A garden blower vacuum sends its air either to a blow tube or to a bag. This part swings in a box behind the fan and shuts one exit or the other. Datum: its pivot axis, and the box's middle plane.

- The box's side walls run from 39.5 to 42 mm either side of the middle, and have 12.4 mm bores on the axis.
- One seat is a wall whose face lies 7 mm off the axis in the middle and, by its draft, 6.5 mm at the side walls. Its opening ends 42 mm from the axis.
- After a 70° swing, the opposite face meets a ledge 3.7 mm off the axis in the middle and 4.2 mm at the side walls. The ledge starts 50 mm out.
- A hand lever on the left drives it by a D-shaped key, 7.9 mm across with its flat 2.95 mm from the axis. The key reaches from 42.3 to 24.3 mm left of the middle. A 2.9 mm screw, driven from the right, draws it in.
- Pressure up to 5 kPa, with leaves and grit.
- 150,000 a year.

Air pressure holds the flap on its seats, so it can be light: 5 kPa on a polypropylene plate, 3 mm thick in the middle and 2 mm at its sides, resting on axis and ledge 50 mm apart, bends it to about 1.8 MPa.

The plate is 55 mm long, which laps 13 mm past the first opening and 5 mm on to the ledge. In the middle it lies from 3.7 to 6.7 mm off the axis, and it tapers as the seats do. So one face lies flat along the ledge, and the other along the wall with a gap of up to 0.3 mm, which passes little air. At 78.4 mm wide it clears the side walls by 0.3 mm each.

A shaft runs through as one piece with the plate, joined by a small web, and its 12 mm ends turn directly in the housing.

The left end has a D-shaped socket 18 mm deep for the key. Behind it a 3 mm floor takes the screw's head, and from there the shaft is hollow to the right end, so a screwdriver reaches in. That also avoids a thick core that would sink. The mould opens along the axis, and all bores taper that way.

The model, in OpenSCAD:

```openscad
// Flap.

$fn = 96;
eps = 0.01;

// draft of walls, in degrees, and of cores and pins, as a slope
LEAN = 0.75;
PIN_LEAN = 0.01;
WALL = 2.5;
SMALL_SCREW = 2.9;
BOX_W = 42;
FLAP_L = 55;
FLAP_PLATE = [-6.7, -3.7];
JOURNAL = 6;
LEVER_Z = BOX_W + 0.3;
LEVER_KEY = 18;
FLAP_SEAT = LEVER_Z - LEVER_KEY - 3; // of the screw that draws the lever's key into the flap

w = BOX_W - WALL - 0.3;
seat = FLAP_SEAT;

// A round post of radius r at z0, which grows toward z1.
module post(r, z0, z1) {
    height = abs(z1 - z0);
    translate([0, 0, z0])
        mirror([0, 0, z1 < z0 ? 1 : 0])
            cylinder(h = height, r1 = r, r2 = r + height * PIN_LEAN);
}

// A round with a flat toward +y.
module d_bore(r, flat, z0, z1) {
    side = [[-9, z0], [flat, z0], [flat + (z1 - z0) * PIN_LEAN, z1], [-9, z1]];
    intersection() {
        post(r, z0, z1);
        rotate([90, 0, 90])
            linear_extrude(height = 18, center = true)
                polygon(side);
    }
}

// A convex outline raised to height h, with walls that lean inward.
module drafted(h) {
    hull() {
        linear_extrude(height = eps)
            children();
        translate([0, 0, h - eps])
            linear_extrude(height = eps)
                offset(delta = -h * tan(LEAN))
                    children();
    }
}

// A convex half and its mirror image below z = 0, as one body.
module both_halves() {
    hull() {
        children();
        mirror([0, 0, 1]) children();
    }
}

module plate() {
    drafted(w)
        translate([FLAP_PLATE[0], 0])
            square([FLAP_PLATE[1] - FLAP_PLATE[0], FLAP_L]);
}

module web() {
    drafted(w)
        polygon([[-5.5, 2], [-0.5, 5], [-5, 9.5]]);
}

module flap() {
    difference() {
        union() {
            both_halves() plate();
            both_halves() web();
            both_halves() post(JOURNAL, LEVER_Z, 0);
        }
        d_bore(4, 3, seat + 3, LEVER_Z + eps);
        post(SMALL_SCREW / 2 + 0.2, seat + 3 + eps, seat - eps);
        post(4, seat, -LEVER_Z - eps);
    }
}

flap();
```
